A sleeved cable bundle, 30 mm thick, runs up a fixed steel tube and twists by 185 degrees each way as the robot swings. At both ends of the tube it would chafe on the steel edge. We want a liner for each mouth, the same part top and bottom.

The tube has a 60 mm bore and is 70 mm across outside, with a flat end face. Over the top end a turning plastic cone begins 8 mm above that face; it leads into a pipe of 46.4 mm bore, which the bundle should also be kept off. Plugs of up to 40 mm have to pass when the harness is pulled in.

Light rubbing only, no grease, over some millions of swings. 600 a year. It should stay put without screws or glue.

Cable sleeve rubs gently on acetal, which needs no grease, turns cleanly and holds a press fit.

The passage is 45 mm. That lets a 40 mm plug through and is narrower than the 46.4 mm pipe above, so the bundle leans on the liner first. Towards the mouth it flares from 45 to 56 mm, and inside the tube it opens again to 50. The bundle therefore meets no sharp edge either way.

The body goes 20 mm into the tube and measures 60.3 mm for a 60 bore. On this diameter acetal shrinks by 0.006 mm a degree more than steel, so 15 degrees of cooling use up a press of 0.09 mm, and the lower liner, which hangs by its press alone, can then drop out. The 0.3 mm holds through 50 degrees of cooling, or 25 once creep has taken half of the press, and narrows the passage by only some 0.3 mm. A collar of 68 mm sits on the tube's end face and stops it at the right depth. The collar is 6 mm high, which leaves 2 mm below the turning cone, and it stays 1 mm inside the tube's outside, so nothing sticks out to catch.

It is turned from acetal tube, with the flared mouth cut in a second chucking.

The model, in CadQuery:

```python
"""Tube liner. z = 0 is the tube's end face and +z runs into the tube, as in the lower mouth; the upper liner is turned over."""

import cadquery as cq

LEAD = 0.5  # lead-in chamfer of turned edges and bores

TUBE_BORE_R = 30
LINER_PRESS = 0.15  # a side, in the tube: acetal creeps, and shrinks more than steel in the cold
TUBE_LINER = [(28, -6), (34, -6), (34, 0), (TUBE_BORE_R + LINER_PRESS, 0), (TUBE_BORE_R + LINER_PRESS, 20), (25, 20), (22.5, 14), (22.5, 4), (24.5, -2)]  # a flared bush in each mouth keeps the harness off the tube and the pipe above it

outermost = cq.selectors.RadiusNthSelector(-1)

result = (
    cq.Workplane("XZ")
    .polyline(TUBE_LINER)
    .close()
    .revolve(360, (0, 0), (0, 1))
    .edges(outermost)  # both rims of the flange
    .chamfer(LEAD)
    .faces(">Z")
    .edges(outermost)  # the end that enters the tube
    .chamfer(LEAD)
)
```
